Design the rotor blade for a three-bladed helicopter drone: 30 a year plus spares, and no budget for moulds.

Radii are from the mast. The tip is at 1,100. One upright M6 bolt at 128 holds the root in a fork with a gap of 23. A metal plate 2.5 thick is bonded to each face of the root, reaching to radius 172, at most 25 wide, with about 12 cm² of bond. The blade folds by hand about the bolt, 119 degrees each way.

A brass strip forms the front 6 mm of the section from 240 to 1,085, and brings the balance to a quarter of the chord. It is bonded on, and is supplied to match your profile.

At 1,300 rpm the blade pulls 6.1 kN. The three together must lift 800 N at 3,000 m. Rain and frost are normal.

Without a mould, the blade has to come out of solid stock. Straight-grained spruce is light, strong along the blade and easy to rout from both faces, so the section stays constant and untwisted from radius 235 to the tip.

The chord is 80. At 150 m/s tip speed in air of 0.91 kg/m³, 800 N needs a mean lift coefficient of about 0.9, which a symmetrical section can give. It is 11.5 thick, with a 1.2 trailing edge that survives handling.

The root is 17.7 thick, and 38 wide with a rounded end, so it can fold. At 18, two glue lines of about 0.1 would bring root and plates to 23.2, and the fork's gap is 23. At 17.7 they come to 22.9, which leaves 0.1 of play. The bolt alone would press 6,100 / (6.1 x 17.7) = 56 MPa into the wood and crush it. The bonds carry the pull instead, at 6,100 / 2,400 = 2.5 MPa. Beside the hole the wood sees 11 MPa.

From 150 to 235 the flats run out into the section. The leading edge has a notch 6 deep for the brass.

Wet spruce swells, which would jam the root in the fork and upset the balance. So once plates and brass are bonded on, thin epoxy seals all the bare wood, in the bolt hole too, which is reamed back to 6.1 when the epoxy has set. Paint covers the outside except the plates, where a coat of 0.05 on each would use up the 0.1 of play.

CAD program (build123d, mm):

```python
"""Main blade."""

import math
from functools import cache
from build123d import *

ROTOR_R = 1100
UP = (0, 0, 1)


def cos(degrees):
    return math.cos(math.radians(degrees))


def rounded(corners, radius=0):
    """A face from corners (u, v), or (u, v, radius) where it has a radius of its own."""
    face = Face(Wire.make_polygon([c[:2] for c in corners]))
    for u, v, *own in corners:
        if r := own[0] if own else radius:
            face = face.fillet_2d(r, [face.vertices().sort_by_distance((u, v, 0))[0]])
    return face if face.normal_at().Z > 0 else -face


def block(x0, x1, y0, y1, z0, z1, radius=0, mode=Mode.ADD):
    """A box between its faces, with its upright edges rounded."""
    face = rounded([(x0, y0), (x1, y0), (x1, y1), (x0, y1)], radius)
    add(Solid.extrude(face, (0, 0, z1 - z0)).moved(Pos(0, 0, z0)), mode=mode)


BOLT_R = 128
CHORD, THICKNESS, ROOT_T, ROOT_R, BLADE_START = 80, 11.5, 17.7, 19, (150, 235)  # the root ends and the full chord begins at these radii; its thickness leaves room in the fork for the plates' glue lines
BLADE_BORE = 6.1


def foil(u, thickness, edge):
    """Half the thickness of a symmetric four-digit section at the share u of its chord, with a blunt trailing edge."""
    return 5 * thickness * (0.2969 * u ** 0.5 - 0.126 * u - 0.3516 * u ** 2 + 0.2843 * u ** 3 - 0.1036 * u ** 4) * (1 - 0.3 * edge / thickness) + edge / 2 * u


def leading_edge(chord, root_r):
    return -root_r - 0.04 * chord


@cache
def blade(bolt, tip, start, chord, thickness, edge, root_t, root_r, bore):
    """A blade along +x with its leading edge toward -y and its bolt at the origin; the root's flats run out into the section."""
    lead = leading_edge(chord, root_r)

    def section(x, thick, blunt):
        upper = [Vector(x - bolt, lead + chord * u, foil(u, thick, blunt)) for u in (1 - cos(90 * k / 12) for k in range(13))]
        lower = [Vector(p.X, p.Y, -p.Z) for p in upper]
        return Wire([Edge.make_spline([*upper[:0:-1], *lower], parameters=list(range(25))), Edge.make_line(lower[-1], upper[-1])])

    back = bolt - root_r - 2
    plan = [(-root_r, -root_r, root_r - 0.5), (start[0] - bolt, -root_r, root_r), (start[1] - bolt - 4, lead - 1), (tip - bolt + 1, lead - 1), (tip - bolt + 1, lead + chord + 1), (start[1] - bolt + 2, lead + chord + 1),
            (start[0] - bolt, root_r, root_r), (-root_r, root_r, root_r - 0.5)]
    with BuildPart() as piece:
        add(Solid.make_loft([section(back, 1.5 * root_t, root_t / 2), section(start[0], 1.5 * root_t, root_t / 2), section(start[1], thickness, edge), section(tip, thickness, edge)], ruled=True))
        extrude(Pos(0, 0, -root_t / 2) * rounded(plan), root_t, UP, mode=Mode.INTERSECT)
        Cylinder(bore / 2, root_t, mode=Mode.SUBTRACT)
    return piece.part


MAIN_BLADE = (BOLT_R, ROTOR_R, BLADE_START, CHORD, THICKNESS, 1.2, ROOT_T, ROOT_R, BLADE_BORE)
NOSE_W, NOSE_SPAN = 6, (BLADE_START[1] + 5, ROTOR_R - 15)  # a brass leading edge, bonded into a notch, balances the section at a quarter of its chord and takes the rain


def nose_notch(mode):
    lead = leading_edge(CHORD, ROOT_R)
    block(NOSE_SPAN[0] - BOLT_R, NOSE_SPAN[1] - BOLT_R, lead - 1, lead + NOSE_W, -THICKNESS, THICKNESS, mode=mode)


@cache
def make_main_blade():
    with BuildPart() as wood:
        add(blade(*MAIN_BLADE))
        nose_notch(Mode.SUBTRACT)
    return wood.part


result = make_main_blade()
```
